This upright shaft carries a tool changer's arm, turns it and slides 110 mm downwards. Heights count from the arm's top face with the shaft fully up. The arm's top face, round a 42 mm hole, meets a step of the shaft. The arm's clamp has a 30 mm bore and grips from -3 mm down to -41; a keeper plugs that bore from below up to -35 mm, and its 3/8-16 screw reaches up to -21; wiper, rod seal and a bronze bush, all for 50 mm, fill 21.5 to 77 mm; a lifting collar and its ring, 42 mm in bore, sit from 190 to 230 mm with a 12 mm wide key; a turning sleeve with an 8 x 32 x 36 spline spans 276 to 324 mm, and a lid closes the space at 443 mm. Only the shaft moves in height, with arm and collar. It must bear 364 N m of bending at the arm, 215 N m of torque and 1.6 kN along its axis, with coolant outside and oil inside; 1,500 a year.

Bending is worst where the 30 mm end enters the clamp: 364,000 / 2,640 = 138 MPa. The arm's torque twists the same section at 215,000 / 5,280 = 41 MPa, which makes 155 MPa together. The 29 mm neck below the spline twists at 215,000 / 4,790 = 45 MPa. With the shaft down it bends too: the bush holds the shaft at 57 mm and the spline at 298, and the neck's lower end, then at 134, takes 364 x 164 / 241 = 248 N m, or 248,000 / 2,390 = 104 MPa; with the twist that makes 130 MPa. 42CrMo4 suits both and can be hardened where it slides.

A sharp corner at 0 mm, between the 30 mm end and the journal, could treble the 138 MPa to some 410, about as much as this steel stands in the long run. This corner therefore has a 2 mm radius, which holds the rise to about 1.9 times, or some 260 MPa, and ends at -2 mm, above the clamp. The neck's lower corner at 244 mm has the same radius.

The stroke sets the lengths. Dropped 110 mm, the bush touches what stood at 187 mm, so the 50 mm journal runs to 190. The spline runs from 262 to 430 mm, which keeps 44 mm engaged at the bottom and stays 13 mm under the lid at the top.

Everything above the journal is smaller than the collar's bore, so the collar slides on from above, lands on the step at 190 mm and is held by a nut on an M40 x 1.5 thread. A cone from 46 mm opens the seal lips during assembly. The lower end is tapped 3/8-16 for a retaining screw.

The shaft is turned from both ends, and spline and keyseat are milled; journal and spline are then hardened and ground.

The part in build123d (millimetres):

```python
"""Output shaft."""

from build123d import *

M40F = (40, 1.5)
UNC_3_8 = (9.525, 1.588)
LEAD_IN = 0.5
SHAFT_D, SHAFT_END_D, SHAFT_END, SHAFT_THREAD = 50, 30, -34, 17
SEAL_LEAD = (46, 4.5)  # a cone that opens the lips of rod seal and wiper
COLLAR_Z = 210
COLLAR_H = 40
COLLAR_BORE = 42
SHAFT_NECK, SHAFT_TOP = (29, 244, 262), 430
SHAFT_CORNER_R = 2  # against fatigue, above the arm's clamp and at the neck's lower end
SPLINES = 8
SPLINE_D = 36
SPLINE_W = 6
SPLINE_PLAY = 0.03
SPLINE_ROOT = 14.6
BUSH_FIT = 0.04
GUIDE_D = SHAFT_D - BUSH_FIT
COLLAR_KEY = (12, 8, 22, 5)
COLLAR_KEY_Z = COLLAR_Z - 4
HANG = (Align.CENTER, Align.CENTER, Align.MAX)
DOWN = (0, 0, -1)


def facing(way, points):
    """Places whose z points out of a face."""
    return [Location(Plane(p, z_dir=way)) for p in points]


def stepped(start, *steps, inside=False, edge=LEAD_IN):
    """The outline (r, z) of a turned surface from steps (diameter, end), with its outside corners chamfered.

    A step's third item is a cone (small diameter, length) that leads onto it.
    """
    points, way = [], -1 if inside else 1
    for k, (d, end, *cone) in enumerate(steps):
        rises = [way * (d - steps[j][0]) / 2 if 0 <= j < len(steps) else 9 for j in (k - 1, k + 1)]
        low, high = (min(edge, rise / 2) if rise > 0.3 else 0 for rise in rises)
        mouth, run = cone[0] if cone else (d - 2 * way * low, low)
        points += [(mouth / 2, start), (d / 2, start + run), (d / 2, end - high), (d / 2 - way * high, end)]
        start = end
    return list(dict.fromkeys(points))


def half_section(outside, inside=None):
    inside = inside or [(0, outside[0][1]), (0, outside[-1][1])]
    with BuildSketch(Plane.XZ) as section:
        Polygon(*dict.fromkeys([*outside, *inside[::-1]]), align=None)
    return section.sketch


def drill(way, points, d, depth):
    with Locations(*facing(way, points)):
        Cylinder(d / 2, depth, align=HANG, mode=Mode.SUBTRACT)


def tap_drill(thread):
    return round(thread[0] - thread[1] + 0.01, 1)


def tap(way, points, thread, depth):
    """Blind tapped holes, drilled 2.5 pitches deeper than the thread."""
    drill(way, points, thread[0], depth)
    drill(way, points, tap_drill(thread), depth + 2.5 * thread[1])


def keyseat(d, key, z):
    with BuildSketch(Plane.YZ.offset(d / 2 - key[3])) as slot:
        with Locations((0, z)):
            SlotOverall(key[2], key[0], rotation=90)
    extrude(slot.sketch, amount=key[1], mode=Mode.SUBTRACT)


COLLAR_SEAT = (COLLAR_Z - COLLAR_H / 2, COLLAR_Z + COLLAR_H / 2)
SHAFT_RELIEF = (M40F[0] - 2.5, COLLAR_SEAT[1] - 1, COLLAR_SEAT[1] + 2)
ARM_SEAT_D, COLLAR_SEAT_D = SHAFT_END_D - 0.05, COLLAR_BORE - 0.04
SPLINE_TIP, SPLINE_FLANK = SPLINE_D - SPLINE_PLAY, (SPLINE_W - SPLINE_PLAY) / 2
OUTPUT_SHAFT = stepped(
    SHAFT_END, (ARM_SEAT_D, 0), (GUIDE_D, COLLAR_SEAT[0], SEAL_LEAD), (COLLAR_SEAT_D, SHAFT_RELIEF[1]), SHAFT_RELIEF[::2], (M40F[0], SHAFT_NECK[1]),
    SHAFT_NECK[::2], (SPLINE_TIP, SHAFT_TOP),
)

with BuildPart() as shaft:
    revolve(half_section(OUTPUT_SHAFT), axis=Axis.Z)
    circles = shaft.edges().filter_by(GeomType.CIRCLE)
    fillet([circles.filter_by_position(Axis.Z, z - 0.01, z + 0.01).sort_by(SortBy.LENGTH)[0] for z in (0, SHAFT_NECK[1])], SHAFT_CORNER_R)
    with BuildSketch(Plane.XY.offset(SHAFT_NECK[2])):
        Circle(SPLINE_D)
        RegularPolygon(SPLINE_ROOT, SPLINES, major_radius=False, rotation=180 / SPLINES, mode=Mode.SUBTRACT)
        with PolarLocations(SPLINE_D / 2, SPLINES):
            Rectangle(SPLINE_D / 2, 2 * SPLINE_FLANK, mode=Mode.SUBTRACT)
    extrude(amount=SHAFT_TOP - SHAFT_NECK[2], mode=Mode.SUBTRACT)
    keyseat(COLLAR_BORE, COLLAR_KEY, COLLAR_KEY_Z)
    tap(DOWN, [(0, 0, SHAFT_END)], UNC_3_8, SHAFT_THREAD)

result = shaft.part
```
